A laser cabinet needs a lid whose front part serves as a sloping control desk. Depths run from the cabinet's front face, heights from the floor.

- The lid fits inside walls that leave 712 x 951 mm, with 34.5 mm corner radii.
- The walls' upper edge is at 1016 mm for the first 44 mm, rises to 1080 mm at 244 mm, then stays level.
- On the slope, positions are across from the cabinet's centre line and along from the slope's middle. A touch screen has a body of 215 x 131 mm centred at (-165, 0), and M4 screws 117 mm across and 60 mm along from there.
- Five controls with M22 threads stand at 35, 100, 155, 208 and 260 mm across, all at 0 along.
- A cover plate lies over the slope.
- Dust and drips must stay out.
- 300 are needed a year.

One sheet forms nose, slope and top, so no seam crosses the lid where drips could enter. It has two bends of 17.7°, with 3 mm inside radius, which a press brake makes without special tools.

The sheet is 1.5 mm DC01. Its outline has rounded corners to drop inside the walls, and it is welded to them all round. At the opening's full 712 x 951 mm, a cut and bent sheet would have no room to drop in. The outline is therefore 0.5 mm smaller on every side, 711 x 950 mm with 34 mm corner radii. The cabinet is stitch welded, so this gap stays open between the stitches; after powder coating, a bead of sealant under the lid's edge closes it all round against dust and drips.

The slope is √(200² + 64²) = 210 mm long. The screen's cut-out, 216 x 132 mm, stays 39 mm from either bend, so bending does not distort it. All openings can therefore be laser cut in the flat blank, including the five 22.5 mm holes and the four 4.5 mm screw holes.

The level part behind the desk is a wide, thin sheet and gives under a hand. I accept this, because nothing is meant to stand on it. The lid is powder coated after welding.

The model, in build123d:

```python
"""Hood top. The origin lies on the floor under the cabinet's middle; the cabinet's front face is at y = -477."""

import math
from collections import namedtuple
from build123d import *

CLEAR = {3: 3.4, 4: 4.5, 5: 5.5, 6: 6.6, 8: 9, 10: 11, 16: 18}
Fold = namedtuple("Fold", "axis path thickness radius")  # bent sheet, lying to the left of its path


def grid(us, vs):
    return [(u, v) for u in us for v in vs]


def oblong(u0, u1, v0, v1, r=0):
    return [(u0, v0, r), (u1, v0, r), (u1, v1, r), (u0, v1, r)]


def centred(w, h, r=0, at=(0, 0)):
    return oblong(at[0] - w / 2, at[0] + w / 2, at[1] - h / 2, at[1] + h / 2, r)


def shifted(points, at, flip=1):
    return [(at[0] + flip * p[0], at[1] + p[1], *p[2:]) for p in points]


CABINET_W, CABINET_D, CABINET_H, CABINET_R = 715, 954, 1080, 36
SKIN = 1.5
LID_GAP = 0.5  # to the walls on every side, so that the lid drops in; sealant closes it after coating
HOOD_UNDER = 960
HOOD_NOSE = 1016
SIDE_X, FRONT_Y = CABINET_W / 2, -CABINET_D / 2
CABINET_PLAN = centred(CABINET_W, CABINET_D, CABINET_R)
SLOPE_FROM, SLOPE_TO = FRONT_Y + 44, FRONT_Y + 244
SLOPE = math.degrees(math.atan2(CABINET_H - HOOD_NOSE, SLOPE_TO - SLOPE_FROM))
LID = Fold("X", [(-FRONT_Y - SKIN, CABINET_H), (SLOPE_TO, CABINET_H), (SLOPE_FROM, HOOD_NOSE), (FRONT_Y + SKIN, HOOD_NOSE)], SKIN, 3)
SCREEN_AT = (-165, 0)
SCREEN_CUT = (216, 132)
SCREEN_SCREWS = grid((-117, 117), (-60, 60))
BUTTONS, BUTTON_HOLE = [(x, 0) for x in (35, 100, 155, 208, 260)], 22.5


def point(axis, at, level):
    """The point at level along the axis; at gives its other two coordinates in the order x, y, z."""
    k = "XYZ".index(axis[-1])
    return Vector(*at[:k], level, *at[k:2])


def outward(side):
    return point(side, (0, 0), -1 if side[0] == "-" else 1)


def outline(corners, place, inset=0):
    """A face bounded by lines and corner arcs, moved inward by inset; place puts (u, v) into space."""
    points = [Vector(c[0], c[1]) for c in corners]
    sense = math.copysign(1, sum(a.cross(b).Z for a, b in zip(points, points[1:] + points[:1])))
    bends = []
    for k, p in enumerate(points):
        come, go = (p - points[k - 1]).normalized(), (points[(k + 1) % len(points)] - p).normalized()
        turn = math.atan2(come.cross(go).Z, come.dot(go))
        p += Vector(0, 0, sense).cross(come + go) * (inset / (1 + come.dot(go)))
        r = corners[k][2] if len(corners[k]) > 2 else 0
        if r:
            r = max(r - math.copysign(1, turn * sense) * inset, r / 4)
            leg = r * math.tan(abs(turn) / 2)
            bends.append([p - come * leg, p + (go - come).normalized() * (math.hypot(r, leg) - r), p + go * leg])
        else:
            bends.append([p])
    bends = [[place((p.X, p.Y)) for p in bend] for bend in bends]
    edges = []
    for bend, after in zip(bends, bends[1:] + bends[:1]):
        if len(bend) > 1:
            edges.append(Edge.make_three_point_arc(*bend))
        if (after[0] - bend[-1]).length > 1e-6:
            edges.append(Edge.make_line(bend[-1], after[0]))
    return Face(Wire(edges))


def sketch(axis, level, corners, inset=0):
    return outline(corners, lambda p: point(axis, p, level), inset)


def prism(axis, start, end, corners, mode=Mode.ADD, inset=0):
    """Extrudes an outline along the axis."""
    return extrude(sketch(axis, min(start, end), corners, inset), abs(end - start), dir=outward(axis[-1]), mode=mode)


def fold_section(fold):
    """The outline of a bent sheet's edge."""
    path, t = [Vector(*p) for p in fold.path], fold.thickness
    ways = [(b - a).normalized() for a, b in zip(path, path[1:])]
    near, far = [], []
    for p, come, go in zip(path, ways[:1] + ways, ways + ways[-1:]):
        turn, q = come.cross(go).Z, p + Vector(0, 0, t / (1 + come.dot(go))).cross(come + go)
        radii = (0, 0) if abs(turn) < 1e-9 else (fold.radius + t, fold.radius) if turn > 0 else (fold.radius, fold.radius + t)
        near.append((p.X, p.Y, radii[0]))
        far.append((q.X, q.Y, radii[1]))
    return near + far[::-1]


def bent(fold, start, end):
    return prism(fold.axis, start, end, fold_section(fold))


CONSOLE = Pos(0, (SLOPE_FROM + SLOPE_TO) / 2, (HOOD_NOSE + CABINET_H) / 2) * Rot(SLOPE, 0, 0)


def console_holes():
    with BuildSketch() as holes:
        with Locations(SCREEN_AT):
            RectangleRounded(*SCREEN_CUT, 2)
        with Locations(*shifted(SCREEN_SCREWS, SCREEN_AT)):
            Circle(CLEAR[4] / 2)
        with Locations(*BUTTONS):
            Circle(BUTTON_HOLE / 2)
    return holes.sketch


with BuildPart() as lid:
    bent(LID, -SIDE_X, SIDE_X)
    prism("Z", HOOD_UNDER, CABINET_H + 1, CABINET_PLAN, Mode.INTERSECT, SKIN + LID_GAP)
    extrude(CONSOLE * console_holes(), 5, both=True, mode=Mode.SUBTRACT)

result = lid.part
```
